Front, top and rear of a fogging robot's housing, 200 a year. Heights are from the floor, x from the middle, to the right seen from the front.

- Side panels meet it at x = ±162. Their outline is 348 deep, from 374 to 752 high, with 35 mm shoulders and a 0.4 mm hairline groove at 538 that must run on.
- Top: lift-off covers, 274 x 260 with 13 mm corners, lie on a plate bonded beneath. The plate carries the mast; a shove brings 53 N m.
- Front, on the middle: an 11 mm sight tube to be seen from 585 to 700, where it ends; and a control panel, 139 x 91, centred at 482.5, with a potentiometer reaching 17.5 from its centre behind it.
- Rear: an air duct's mouth, 80 x 43, centred at 495.5; a stop-button pod with 3.5 mm screws at x = ±51, 649 and 704 high, and its lead at x = -25, 657 high.

It gets wiped with disinfectant.

All three faces have one profile, so one sheet can make them without a seam on any visible front. ABS, 3 mm thick, is routed flat with every opening, its hairline cut with a 90 degree V bit, and then bent hot over a form at both shoulders. A laser would melt and brown the edges, and ABS gives off hydrogen cyanide when it burns. A formed box 378 mm deep would thin at its corners and need a large tool.

The sheet is 323.8 wide, which leaves 0.1 mm for glue at each side panel. The top opening, 276 x 262, gives the covers 1 mm all round. It leaves strips of 24 mm at the sides and 8 mm of flat before each shoulder, for the bond to the plate that bears the mast.

The window is a slot of 18 x 123. A 44 mm hole clears the potentiometer and its lead, and stays hidden behind the panel. Five slots of 76 x 5 let air into the duct and keep fingers out. The pod gets four 4 mm holes and a 16 mm one for its lead.

The part in build123d (millimetres):

```python
"""Housing wrap."""

from functools import cache
from build123d import *

CLEAR = {3: 3.4, 3.5: 4, 4: 4.5, 5: 5.5, 6: 6.6, 10: 10.5}
GLUE_LINE = 0.1


def both(*points):
    """Each point and its twin across the middle plane."""
    return [(s * p[0], *p[1:]) for p in points for s in (1, -1)]


BOX_X, BOX_Y, BOX_Z, BOX_TOP, BOX_R, BEVEL, BOX_WALL = 175, 174, 374, 752, 35, 13, 3
BOX_SEAM_Z, BOX_SEAM_DEEP = 538, 0.4  # a hairline round the box
WINDOW_W = 18
WINDOW_L = 123
WINDOW_Z = 644.5
PANEL_Z = 482.5
PANEL_HOLE = 44
COVER_X = 138
COVER_Y = 131
COVER_R = 14
LOUVRE = (76, 5)
LOUVRES = 5
LOUVRE_PITCH = 8
LOUVRE_Z = 495.5
POD_BUTTONS = {"stop": -25, "release": 33}
POD_SCREWS = both((51, 649), (51, 704))
POD_LEAD = (657, 16)


def bent(path, t, r):
    """The section of a sheet t thick along its middle line, with inside radius r."""
    with BuildSketch() as section:
        with BuildLine():
            FilletPolyline(*path, radius=r + t / 2)
        trace(line_width=t)
    return section.sketch


def box_outline(grow):
    """The housing in plan, anticlockwise."""
    x, y, cheek = BOX_X + grow, BOX_Y + grow, BEVEL + 0.6 * grow
    return [(x, cheek - y), (x, y - cheek), (x - cheek, y), (cheek - x, y), (-x, y - cheek), (-x, cheek - y), (cheek - x, -y), (x - cheek, -y)]


WRAP_X, WRAP_Y, WRAP_Z = BOX_X - BEVEL - GLUE_LINE, BOX_Y - BOX_WALL / 2, BOX_TOP - BOX_WALL / 2
WRAP_PATH = [(-WRAP_Y, BOX_Z), (-WRAP_Y, WRAP_Z), (WRAP_Y, WRAP_Z), (WRAP_Y, BOX_Z)]
LOUVRE_ROWS = [LOUVRE_Z + (k - (LOUVRES - 1) / 2) * LOUVRE_PITCH for k in range(LOUVRES)]
POD_HOLES = [(POD_SCREWS, CLEAR[3.5]), ([(POD_BUTTONS["stop"], POD_LEAD[0])], POD_LEAD[1])]


@cache
def box_seam():
    """The V groove round the housing."""
    with BuildPart() as groove:
        with Locations((0, 0, BOX_SEAM_Z)):
            Box(3 * BOX_X, 3 * BOX_Y, 4 * BOX_SEAM_DEEP)
        with BuildSketch(Plane.XY.offset(BOX_SEAM_Z)):
            Polygon(*box_outline(-BOX_SEAM_DEEP), align=None)
        extrude(amount=2 * BOX_SEAM_DEEP, both=True, taper=-45, mode=Mode.SUBTRACT)
    return groove.part


@cache
def make_housing_wrap():
    """Front, top and rear of the housing in one sheet."""
    with BuildPart() as wrap:
        with BuildSketch(Plane.YZ):
            add(bent(WRAP_PATH, BOX_WALL, BOX_R - BOX_WALL))
        extrude(amount=WRAP_X, both=True)
        with BuildSketch(Plane.XY.offset(BOX_TOP)):
            RectangleRounded(2 * COVER_X, 2 * COVER_Y, COVER_R)
        extrude(amount=-BOX_WALL, mode=Mode.SUBTRACT)
        with BuildSketch(Plane.XZ.offset(BOX_Y)):
            with Locations((0, WINDOW_Z)):
                SlotOverall(WINDOW_L, WINDOW_W, rotation=90)
            with Locations((0, PANEL_Z)):
                Circle(PANEL_HOLE / 2)
        extrude(amount=-BOX_WALL, mode=Mode.SUBTRACT)
        with BuildSketch(Plane.XZ.offset(-BOX_Y)):
            with Locations(*[(0, z) for z in LOUVRE_ROWS]):
                SlotOverall(*LOUVRE)
            for points, d in POD_HOLES:
                with Locations(*points):
                    Circle(d / 2)
        extrude(amount=BOX_WALL, mode=Mode.SUBTRACT)
        add(box_seam(), mode=Mode.SUBTRACT)
    return wrap.part


result = make_housing_wrap()
```
